Two halves enclose a cooled vial rack. This half forms the front and left walls and their part of the top rim; the other closes the rear and right.

Datum: middle of the front edge on the floor, x rearward, y left, z up.

- Outer faces: front x 0, left y 65, rear x 216, right y −65.
- Inner deck: flange at y 64, M3 threads at x 12 and 204, z 45.
- Cold film: top at z 107, over x 10 to 207 and y ±55. A foam strip, 4 wide and 1.5 thick, lies on its edge; the rim squeezes it to 1. The vials start at x 24 and y 45.
- A drip tray fills y −65 to −61 up to z 10.
- Fans need 1,500 mm² of inlet in front, between z 5 and 40.
- The door's rubber pad pushes at y 0, z 58.

It slides often and gets wet. Build 1,000 a year.

Wet hands and condensate rule out a coating that chips, so this is 1 mm stainless 304, laser cut from one blank. One upright bend makes the front left corner. The rims fold inward and meet in a mitre with a 0.28 mm gap.

The rim is 14.5 mm wide. It overlaps the film by 4.5 mm, enough to cover the 4 mm foam strip, and stays clear of the vials. Its top is at z 109, so its underside at z 108 squeezes the foam to 1 mm. It also stiffens the front wall above the door pad.

Nineteen upright slots of 3 × 30 mm, 6 mm apart, give about 1,670 mm² of inlet between z 7 and 37. The lower right corner has a notch 10 mm wide, up to z 16, for the drip tray. The lower edge stands 0.5 mm off the floor so that it doesn't drag. Two 3.4 mm holes take the side screws.

The model, in build123d:

```python
"""Rack front."""

from build123d import *

RIGHT, LEFT = -1, 1
SIDES = (RIGHT, LEFT)
M2 = 2
M2_5 = 2.5
M3 = 3
M4 = 4
M8 = 8
M10 = 10
ST3_5 = 3.5  # tapping screws, for plastics
CLEAR = {M2: 2.4, M2_5: 2.9, M3: 3.4, ST3_5: 3.9, M4: 4.5, M8: 8.4, M10: 10.4}
VENT_W = 3
VENT_L = 30
RACK_L = 216
RACK_W = 130
RACK_H = 109
RACK_T = 1
RACK_RIM = 14.5
RACK_STEP = (10, 16)
MITRE_GAP = 0.2
RACK_VENTS = [(59.5 - 6 * k, 22) for k in range(19)]
RACK_SCREWS = [(x, 45) for x in (12, 204)]
RACK_LIFT = 0.5
AXES = {"x": (1, 0, 0), "y": (0, 1, 0), "z": (0, 0, 1)}


def across(axis, level):
    """The sketch plane square to an axis: it is drawn in (y, z), (x, z) or (x, y)."""
    return {"x": Plane.YZ.offset(level), "y": Plane.XZ.offset(-level), "z": Plane.XY.offset(level)}[axis]


def about(size, middle=0):
    return middle - size / 2, middle + size / 2


def corners(u, v, r=0):
    return [(u[0], v[0], r), (u[1], v[0], r), (u[1], v[1], r), (u[0], v[1], r)]


def pull(sketch, axis, span, mode=Mode.ADD, taper=0):
    way = Vector(AXES[axis]) * (1 if span[1] > span[0] else -1)
    extrude(sketch.sketch, amount=abs(span[1] - span[0]), dir=way, mode=mode, taper=taper)


def plate(axis, span, outline, mode=Mode.ADD):
    """An outline of corners (u, v) or (u, v, radius), extruded over span."""
    with BuildSketch(across(axis, span[0])) as sketch:
        Polygon(*[corner[:2] for corner in outline], align=None)
        for u, v, r in (corner for corner in outline if len(corner) > 2 and corner[2]):
            fillet(sketch.vertices().sort_by_distance((u, v, 0))[0], r)
    pull(sketch, axis, span, mode)


def slab(x, y, z, mode=Mode.ADD):
    plate("z", z, corners(x, y), mode)


def holes(axis, span, d, points=((0, 0),), mode=Mode.SUBTRACT):
    with BuildSketch(across(axis, span[0])) as sketch:
        with Locations(*points):
            Circle(d / 2)
    pull(sketch, axis, span, mode)


def slots(axis, span, length, width, angle, points):
    with BuildSketch(across(axis, span[0])) as sketch:
        with Locations(*points):
            SlotOverall(length, width, rotation=angle)
    pull(sketch, axis, span, Mode.SUBTRACT)


def flange(axis, span, corner, web, leg, t, height=0):
    """A right-angle bend of inside radius t along axis, with its leg. corner is the sharp outside corner; web and leg point away from it."""
    corner, web, leg = Vector(corner), Vector(web), Vector(leg)
    centre, out = corner + (web + leg) * 2 * t, -(web + leg).normalized()
    tip = corner + leg * max(height, 2 * t)
    with BuildSketch(across(axis, span[0])) as sketch:
        with BuildLine():
            outside = ThreePointArc(centre - leg * 2 * t, centre + out * 2 * t, centre - web * 2 * t)
            inside = ThreePointArc(centre - leg * t, centre + out * t, centre - web * t)
            Line(outside @ 0, inside @ 0)
            Polyline(outside @ 1, *([tip, tip + web * t] if height else []), inside @ 1)
        make_face()
    pull(sketch, axis, span)


def rack_half(end, side, low):
    """An end wall and a side wall, each with its mitred rim. end: 0 in front, 1 behind; low: the side wall's lower edge."""
    t, x, inward, top = RACK_T, end * RACK_L, 1 - 2 * end, RACK_H - 2 * RACK_T
    y, far, tangent = side * RACK_W / 2, RACK_L - x, 2 * RACK_T + MITRE_GAP
    slab((x, x + inward * t), (y - side * 2 * t, -y), (RACK_LIFT, top))
    flange("z", (low, top - MITRE_GAP), (x, y), (0, -side), (inward, 0), t)
    slab((x + inward * 2 * t, far - inward * (t + MITRE_GAP)), (y, y - side * t), (low, top))
    rim, slant = (RACK_H - t, RACK_H), RACK_RIM + MITRE_GAP
    flange("y", about(RACK_W - 2 * tangent), (x, RACK_H), (0, -1), (inward, 0), t)
    plate("z", rim, [(x + inward * 2 * t, s * (RACK_W / 2 - tangent)) for s in SIDES] + [(x + inward * RACK_RIM, s * (RACK_W / 2 - slant)) for s in SIDES[::-1]])
    flange("x", (tangent, RACK_L - tangent), (y, RACK_H), (0, -1), (-side, 0), t)
    plate("z", rim, [(tangent, y - side * 2 * t), (RACK_L - tangent, y - side * 2 * t), (RACK_L - slant, y - side * RACK_RIM), (slant, y - side * RACK_RIM)])
    holes("y", (y, y - side * t), CLEAR[M3], RACK_SCREWS)
    slab((x, x + inward * t), (-RACK_W / 2, RACK_STEP[0] - RACK_W / 2), (0, RACK_STEP[1]), Mode.SUBTRACT)  # clears the drip tray
    return x, x + inward * t


with BuildPart() as part:
    slots("x", rack_half(0, LEFT, RACK_LIFT), VENT_L, VENT_W, 90, RACK_VENTS)

result = part.part
```
